Two folding blades of a drone propeller swing on upright pins, 38 mm either side of the shaft, and this piece holds the pins' upper ends. Each pin ends in an 8.96 mm spigot, 3.7 mm long including a 0.5 mm chamfer at its tip, above a shoulder, with an M6 screw and a 12 mm washer on top. Level with the shoulders is the top of the hub's 38 x 36 mm centre block, which four M4 screws pass through at 11 mm each way from the shaft. At full speed each spigot is pulled outward with about 3 kN, the two in opposite directions. It runs in spray and dust; 1,800 a year.

The two pulls oppose each other, so the piece is a flat tie between the pins. I laser-cut it from 4 mm 6061-T6, and tumble and anodise it. Four millimetres is just more than the spigot's 3.7, so the M6 screws clamp the plate onto the shoulders.

The laser doesn't cut closely enough for a fitted pin, so the two spigot holes are drilled and reamed to 9 mm. The bearing pressure there is about 105 MPa.

The ends are rounded at 14 mm about the pins. Beside each hole 19 x 4 = 76 mm² remain, or 40 MPa. Towards the middle the outline widens to the block's 36 mm, where four 4.5 mm holes let the hub screws through, so the same screws hold plate and hub. There is a 12 mm hole in the centre.

CAD program (FreeCAD, mm):

```python
"""Hub plate."""

import FreeCAD as App
import Part
from FreeCAD import Vector

CLEAR = {3: 3.4, 4: 4.5, 5: 5.5, 6: 6.6}  # clearance holes
PIVOT_X = 38
HUB_W = 36
HUB_BLOCK = 38
HUB_SCREWS = [(x, y) for x in (-11, 11) for y in (-11, 11)]  # on a circle of 31
HUB_PLATE_T = 4
SPIGOT_D = 9
PIVOTS = [(PIVOT_X, 0), (-PIVOT_X, 0)]


def hub_outline(end):
    lower = [Vector(-PIVOT_X, -end), Vector(-HUB_BLOCK / 2, -HUB_W / 2),
             Vector(HUB_BLOCK / 2, -HUB_W / 2), Vector(PIVOT_X, -end)]
    upper = [Vector(PIVOT_X, end), Vector(HUB_BLOCK / 2, HUB_W / 2),
             Vector(-HUB_BLOCK / 2, HUB_W / 2), Vector(-PIVOT_X, end)]
    right = Part.Arc(lower[-1], Vector(PIVOT_X + end, 0), upper[0]).toShape()
    left = Part.Arc(upper[-1], Vector(-PIVOT_X - end, 0), lower[0]).toShape()
    edges = Part.makePolygon(lower).Edges + [right] + Part.makePolygon(upper).Edges + [left]
    return Part.Face(Part.Wire(edges))


def hole(x, y, radius):
    return Part.makeCylinder(radius, HUB_PLATE_T + 2, Vector(x, y, -1))


plate = hub_outline(14).extrude(Vector(0, 0, HUB_PLATE_T))
holes = [hole(0, 0, 6)]
holes += [hole(x, y, CLEAR[4] / 2) for x, y in HUB_SCREWS]
holes += [hole(x, y, SPIGOT_D / 2) for x, y in PIVOTS]

result = plate.cut(holes)
Part.show(result)
```
